The fixed core of a drone motor joins stator, bearings and arm. Heights are from the arm's top face. Four M3 screws come up through the arm on a 19 mm circle and reach 3 mm above that face. Two 685 bearings (5 x 11 x 5 mm) carry the shaft: the lower one starts at 4 mm, the upper one ends at 26 mm. The stator has a 14 mm bore, is 15 mm high and sits at 9.5 mm; its winding hangs 2.5 mm below it, and 2.7 mm leads must pass out underneath. The propeller pulls the shaft up with as much as 40 N, which reaches the lower bearing through the shaft's end screw. Peak torque is 0.62 N m. The motor is open to outdoor air, and 800 bases are needed a year.

Thrust should not hang on a press fit. A shoulder with a 9 mm bore stands between the two bearing seats, and the lower bearing, pressed in from below, is pulled up against it. The 40 N bears on a ring of 31 mm², about 1.3 MPa.

The seats are 10.985 mm for a light press, with 0.3 mm lead-ins. Outside, a tube of 13.96 mm leaves 0.04 mm for glue in the stator's bore, and a 15.4 mm neck forms the step that sets the stator's height.

The foot is 3.5 mm thick, so the screws end inside it. The winding's underside is at 7 mm, which leaves 3.5 mm over the foot for the 2.7 mm leads. Four lobes carry the M3 threads and leave open space between them. Each screw takes 620 / (4 x 9.5) = 16 N of the peak torque.

I turn seats and tube from 7075-T6 bar, then mill the lobes and drill and tap the foot. Bare 7075 pits in outdoor air, so the base is then anodised black, with the bearing seats masked to keep their 10.985 mm.

CAD program (CadQuery, mm):

```python
"""Motor base."""

import math
import cadquery as cq

GLUE_GAP = 0.04
FOOT_T, FOOT_R, BOLT_CIRCLE, NECK_D = 3.5, 13, 19, 15.4  # four M3 on a 19 mm circle
STATOR_Z = 9.5
STATOR_BORE = 14
BEARING_D = 11
BEARING_W = 5
BEARING_ZS = (4, 21)
SHOULDER_D = 9
BEARING_SEAT = BEARING_D - 0.015  # N7
TUBE_TOP = BEARING_ZS[1] + BEARING_W
LEAD_IN = 0.3


def spun(u, v, angle):
    c, s = math.cos(math.radians(angle)), math.sin(math.radians(angle))
    return u * c - v * s, u * s + v * c


FOOT_HOLES = [spun(BOLT_CIRCLE / 2, 0, 45 + 90 * k) for k in range(4)]


def turned(profile):
    """A round piece from half its section, (radius, z)."""
    return cq.Workplane("XZ").polyline(profile).close().revolve(360, (0, 0, 0), (0, 1, 0))


def foot():
    lobe = [(FOOT_R, -3.2), (FOOT_R, 3.2), (5.5, 5.5)]
    corners = [spun(u, v, 45 + 90 * k) for k in range(4) for u, v in lobe]
    return (
        cq.Workplane("XY")
        .polyline(corners)
        .close()
        .extrude(FOOT_T)
        .edges("|Z")
        .filter(lambda e: math.hypot(e.Center().x, e.Center().y) > FOOT_R)
        .fillet(2.9)
        .edges("|Z")
        .filter(lambda e: math.hypot(e.Center().x, e.Center().y) < 8)
        .fillet(4)
    )


seat, tube, c = BEARING_SEAT / 2, (STATOR_BORE - GLUE_GAP) / 2, LEAD_IN

neck = turned([(0, FOOT_T), (NECK_D / 2, FOOT_T), (NECK_D / 2, STATOR_Z), (tube, STATOR_Z), (tube, TUBE_TOP - c), (tube - c, TUBE_TOP), (0, TUBE_TOP)])
bore = turned([(0, 0), (seat + c, 0), (seat, c), (seat, BEARING_ZS[0] + BEARING_W), (SHOULDER_D / 2, BEARING_ZS[0] + BEARING_W), (SHOULDER_D / 2, BEARING_ZS[1]),
               (seat, BEARING_ZS[1]), (seat, TUBE_TOP - c), (seat + c, TUBE_TOP), (0, TUBE_TOP)])
holes = cq.Workplane("XY").pushPoints(FOOT_HOLES).circle(3 / 2).extrude(FOOT_T)

result = foot().union(neck).cut(bore).cut(holes)
```
